After a motor coil has been drawn into its stator slot, something must close the slot's mouth, keep the wires from creeping into the bore and insulate them from the iron there. The iron is 73 mm long. Measured from the shaft axis, the mouth is 2.8 mm wide up to radius 46.5; there the slot opens to 5.8 mm and widens outward by 7.5° on each side. A liner 0.3 mm thick covers the flanks from radius 47 outward and stands 3 mm out of the iron at both ends. The part is pushed in endwise behind the wires, which press on it, and is later varnished in place. The winding is insulated to class F, so the part must stand 155 °C. With 24 slots in a motor, 240,000 are used a year.

A flat strip would close the mouth but leave a bare line of iron on each side, where the liner ends. So the section is a U: its base covers the mouth, and its legs run 3.5 mm up inside the liner, which gives the wires an overlapped barrier.

The material is a class F laminate of polyester (PET), 0.5 mm thick; plain PET film is good for only about 130 °C. The section never changes, so the wedge is simply cut from pre-formed U strip.

Its base is 5.2 mm wide against a mouth of 2.8, so the wires can't push it through. The legs lean outward by 7.5° with the slot, and the outer corners are rounded to 0.9 mm.

At 79 mm it is as long as the liner and stands 3 mm out of the iron at each end, where the wires bend away.

The part in FreeCAD (millimetres):

```python
"""Slot wedge."""

import math
import FreeCAD as App
import Part
from FreeCAD import Vector

STACK_X = 35
HOUSING_X = 112
SHEET_T, END_SHEETS = 0.5, 4
SHEETS = round((HOUSING_X - STACK_X) / SHEET_T) - 2 * END_SHEETS
IRON_LENGTH = SHEETS * SHEET_T
SLOTS = 24
TOOTH_W = 6.4
SLOT_PITCH = 360 / SLOTS
SLOT_TOP = 46.5
LINER_T, LINER_CUFF, LINER_EDGE = 0.3, 3, 47
WEDGE_T, WEDGE_R, WEDGE_LAP = 0.5, 0.9, 3.5  # a U whose legs lap inside the liner
COIL_TOP = SLOT_TOP + WEDGE_T


def polar(radius, degrees):
    return radius * math.cos(math.radians(degrees)), radius * math.sin(math.radians(degrees))


def both_sides(corners):
    """The corners on one side of the x axis, and their mirror images before them."""
    return [(x, -y) for x, y in corners] + corners[::-1]


def slot_half_width(depth, inset=0):
    """The teeth are parallel, so a slot widens toward its floor."""
    c, s = polar(1, SLOT_PITCH / 2)
    return (depth * s - TOOTH_W / 2 - inset) / c


def flank(depth, inset):
    """A corner that lies so far inside a slot's flank."""
    return depth, slot_half_width(depth, inset)


def wedge_outline():
    tip, inside = LINER_EDGE + WEDGE_LAP, LINER_T + WEDGE_T
    return both_sides([flank(COIL_TOP, inside), flank(tip, inside), flank(tip, LINER_T), flank(SLOT_TOP, LINER_T)])


def upright_edges(shape, x):
    """The edges along z at this x."""
    return [e for e in shape.Edges if e.BoundBox.ZLength > 1 and abs(e.CenterOfMass.x - x) < 1e-4]


points = [Vector(x, y, -LINER_CUFF) for x, y in wedge_outline()]
profile = Part.Face(Part.makePolygon(points + points[:1]))
wedge = profile.extrude(Vector(0, 0, IRON_LENGTH + 2 * LINER_CUFF))
wedge = wedge.makeFillet(WEDGE_R - WEDGE_T, upright_edges(wedge, COIL_TOP))
wedge = wedge.makeFillet(WEDGE_R, upright_edges(wedge, SLOT_TOP))

result = wedge
Part.show(result)
```
